Each of a patrol robot's four wheels turns on a short shaft of its own, 240 a year. Distances run outward from the frame's side. Two 20 x 47 x 14 mm bearings sit at 20 to 34 and 48 to 62 mm, and a seal lip for a 26 mm diameter runs at 65 to 72 mm. The wheel hub has a 20 mm bore with a 6 mm key, and fills 74 to 105 mm; a 5 mm washer and an M12 locknut 14.4 mm high hold it. Inside, a coupling with a 14 mm bore and a 5 mm key ends at 14 mm and leaves room for the shaft down to -11.5 mm. Torque is 28 N m, 45 at peak. The wheel's middle is at 80 mm and takes 255 N upward, with 180 N sideways at a radius of 125 mm. It runs outdoors.

The thin end sets the material. At 14 mm, less its keyseat, 45 N m gives about 95 MPa of shear, which C45 carries without hardening. At the outer bearing the bending moment is 255 N x 25 mm + 180 N x 125 mm = 29 N m, or 37 MPa on 20 mm.

I turn it from both ends and mill two keyseats. One 26 mm collar from 62 to 74 mm does three jobs: the outer bearing stops against it, the seal runs on it and the hub is clamped to it. A circlip groove behind the inner bearing holds the set together. The hub's seat ends at 104 mm, 1 mm inside the hub, so the nut clamps the hub and not the shaft. The M12 thread runs on to 128 mm, with a relief at its root. Zinc plating protects it, but is kept off the seats.

CAD program (CadQuery, mm):

```python
"""Axle."""

import math
import cadquery as cq

WHEEL_BEARING, WHEEL_BEARING_ZS = (20, 47, 14), (20, 48)  # 6204
WHEEL_SEAL = (26, 47, 7)
DRIVE_SHAFT = 14
AXLE_END_Z, AXLE_STEP_Z, HUB_Z, HUB_L, AXLE_TIP_Z = -11, 15, 74, 31, 128
DRIVE_KEY = (5, 5, 22, 3)
HUB_KEY = (6, 6, 22, 3.5)
FIT = 0.03  # what a shaft or spigot lacks to slip into its seat
LEAD_IN = 0.5
SEAT_OVER = 0.005


def tan(angle):
    return math.tan(math.radians(angle))


def turn(profile):
    """Revolves a profile of (diameter, z) about the z axis."""
    points = [(d / 2, z) for d, z in profile]
    return cq.Workplane("XZ").polyline(points).close().revolve(360, (0, 0, 0), (0, 1, 0))


def steps(*runs):
    """The outside of a turned piece from runs of (diameter, from z, to z); the ends and steps get a lead-in."""
    points = []
    for k, (d, z0, z1) in enumerate(runs):
        stands_out = [not 0 <= j < len(runs) or d - runs[j][0] > 4 * LEAD_IN for j in (k - 1, k + 1)]
        points += [(d - 2 * LEAD_IN, z0), (d, z0 + LEAD_IN)] if stands_out[0] else [(d, z0)]
        points += [(d, z1 - LEAD_IN), (d - 2 * LEAD_IN, z1)] if stands_out[1] else [(d, z1)]
    return points


def keyseat(shaft_d, key, z):
    """A round-ended keyseat on the +x side of a shaft."""
    plane = cq.Plane(origin=(shaft_d / 2 - key[3], 0, z), xDir=(0, 0, 1), normal=(1, 0, 0))
    return cq.Workplane(plane).slot2D(key[2], key[0]).extrude(key[1])


BEARING_TOP = WHEEL_BEARING_ZS[1] + WHEEL_BEARING[2]
AXLE_THREAD_Z = HUB_Z + HUB_L - 1
AXLE_PROFILE = steps(
    (DRIVE_SHAFT - FIT, AXLE_END_Z, AXLE_STEP_Z),
    (WHEEL_BEARING[0] + SEAT_OVER, AXLE_STEP_Z, BEARING_TOP),
    (WHEEL_SEAL[0], BEARING_TOP, HUB_Z),
    (20 - FIT, HUB_Z, AXLE_THREAD_Z),
    (12, AXLE_THREAD_Z, AXLE_TIP_Z),
)
AXLE_GROOVE = (19, WHEEL_BEARING_ZS[0] - 1.6, 1.5)  # DIN 471
AXLE_RELIEF, CENTRE_HOLE = (9.6, AXLE_THREAD_Z, 3.15), 3
AXLE_KEY_ZS = ((AXLE_END_Z + AXLE_STEP_Z) / 2 - 0.5, (HUB_Z + AXLE_THREAD_Z) / 2)


def groove(size, outside):
    d, z, width = size
    return cq.Workplane("XY", origin=(0, 0, z)).circle(outside / 2 + 1).circle(d / 2).extrude(width)


result = (
    turn([(0, AXLE_END_Z)] + AXLE_PROFILE + [(0, AXLE_TIP_Z)])
    .cut(groove(AXLE_GROOVE, WHEEL_BEARING[0]))
    .cut(groove(AXLE_RELIEF, 12))
    .cut(turn([(0, AXLE_END_Z), (CENTRE_HOLE, AXLE_END_Z), (0, AXLE_END_Z + CENTRE_HOLE / 2 / tan(30))]))
    .cut(keyseat(DRIVE_SHAFT, DRIVE_KEY, AXLE_KEY_ZS[0]))
    .cut(keyseat(20, HUB_KEY, AXLE_KEY_ZS[1]))
)
```
